Two hose ends on each air reel have to stay on their barbed fittings, and I want one part for both: 40,000 a year. The hose is braided rubber, 9.5 mm bore, 15 mm outside. Measured from the hose end, the barb runs 23 mm into it. It has a 9.6 mm root and four 10.6 mm ridges, with crests at 3.6, 8.6, 13.6 and 18.6 mm.

The joint sees 20 bar plus a 200 N pull, 342 N in all. One end is threaded through a 32 mm opening and slides through people's hands, so nothing may stick out or cut. Assemblers have a hand-fed press. Wet workshop conditions.

A crimped tube squeezes the hose evenly all round and leaves no screw or ear to catch a hand. It is cut from brass C260 tube, 17.46 mm outside with a 1.1 mm wall. This brass is ductile enough to take the crimp. The bore of 15.26 mm slides over the 15 mm hose without force.

At 24 mm the sleeve covers the whole barb. Three crimps, 0.8 mm deep, sit at 6, 12 and 18 mm. Each lies behind a ridge's crest, so the rubber is pressed into the hollow and has to climb the ridge before it can slip off. There the hose wall of 2.75 mm is squeezed to between 1.8 and 2.0 mm. The grip at 342 N is to be pull tested.

Tumbling takes the burrs off the sawn ends, and nickel plating goes on before the crimp.

CAD program (CadQuery, mm):

```python
"""Ferrule."""

import cadquery as cq

FERRULE_L, FERRULE_D, FERRULE_WALL, CRIMP_DEPTH, CRIMP_W, CRIMPS_AT = 24, 17.462, 1.1, 0.8, 4, (6, 12, 18)


r = FERRULE_D / 2 - FERRULE_WALL
line = [(r, 0), *[(r - dip, at + dz) for at in CRIMPS_AT for dip, dz in ((0, -CRIMP_W / 2), (CRIMP_DEPTH, 0), (0, CRIMP_W / 2))], (r, FERRULE_L)]
ferrule = (
    cq.Workplane("XZ")
    .polyline(line + [(x + FERRULE_WALL, z) for x, z in line[::-1]])
    .close()
    .revolve(360, (0, 0, 0), (0, 1, 0))
)

result = ferrule
```
